This is the piece of a 3 t floor jack that touches the car. It has to grip the jacking point and turn freely as the jack rolls.

It sits in a round steel cup, 48 mm across inside and 11 mm deep, with a 4.5 mm radius at the bottom corner. An 8 mm pin comes down through its centre and holds it in; the pin's head is 14 mm across and 3 mm high, and must stay clear of the car. The car must rest on this piece and never on the cup's rim. Jacking points may be flat pads or narrow seams.

Load: 29.4 kN, at worst all on one edge. Expect grit, water and salt. Yearly quantity: 50,000.

The worst case is the whole load on one raised edge. The saddle is therefore forged in C45 and hardened and tempered to 28 HRC. Four teeth stand on the rim, each about 15.5 × 3.5 mm at the top, so one tooth sees about 540 MPa.

At 47 mm across it turns in the cup with 0.5 mm of room all round, and its 5 mm bottom radius clears the cup's corner. It is 15 mm high. The notches between the teeth are 3 mm deep, and their floors stand 1 mm above the cup's rim, so a seam lying in them still rests on the saddle.

The hollow middle has a 5 mm floor, and the pin's head sits well below the notches. The dies part level with that floor, and the walls have 5 degrees of draft both ways. Only the 8.2 mm pin hole is drilled. The finish is black paint.

CAD program (OpenSCAD, mm):

```openscad
// Saddle.

$fn = 96;

PLAY = 0.2;
SADDLE_D = 47;
SADDLE_H = 15;
SADDLE_T = 5;
SADDLE_DRAFT = 5;
TOOTH_W = 20;
TOOTH_H = 3;
PIN_D = 8;

eps = 0.01;

rim = SADDLE_D / 2;
lean = tan(SADDLE_DRAFT);
corner = SADDLE_D * 0.38;
top = rim - (SADDLE_H - SADDLE_T) * lean;

// Arc of radius r that rounds the corner [x, z] from a level floor up into a wall.
// turn is the angle between floor and wall directions; side is 1 for a right wall, -1 for a left one.
function fillet(x, z, r, turn, side = 1, steps = 24) = [
    for (i = [0 : steps])
        let (a = turn * i / steps)
        [x + side * r * (sin(a) - tan(turn / 2)), z + r * (1 - cos(a))]
];

module body() {
    rotate_extrude()
        polygon(concat(
            [[0, 0]],
            fillet(rim - SADDLE_T * lean, 0, SADDLE_T, 90 - SADDLE_DRAFT),
            [[rim, SADDLE_T], [top, SADDLE_H], [0, SADDLE_H]]
        ));
}

module pocket() {
    rotate_extrude()
        polygon(concat(
            [[0, SADDLE_T]],
            fillet(top - 3.5 - (SADDLE_H - SADDLE_T) * lean, SADDLE_T, 3, 90 - SADDLE_DRAFT),
            [[top - 3.5 + eps * lean, SADDLE_H + eps], [0, SADDLE_H + eps]]
        ));
}

module notch() {
    rotate([90, 0, 0])
        linear_extrude(2 * SADDLE_D, center = true)
            polygon(concat(
                fillet(TOOTH_W / 2, SADDLE_H - TOOTH_H, 2, atan2(TOOTH_H + 1, 3), side = -1),
                [
                    [TOOTH_W / 2 - 3, SADDLE_H + 1],
                    [corner + 1, SADDLE_H + 1],
                    [corner, SADDLE_H - TOOTH_H]
                ]
            ));
}

// It parts level with its floor.
module saddle_forging() {
    difference() {
        body();
        pocket();
        // four notches leave four teeth
        for (angle = [0, 90, 180, 270])
            rotate(angle) notch();
    }
}

difference() {
    saddle_forging();
    translate([0, 0, -eps])
        cylinder(d = PIN_D + PLAY, h = SADDLE_T + 2 * eps);
}
```
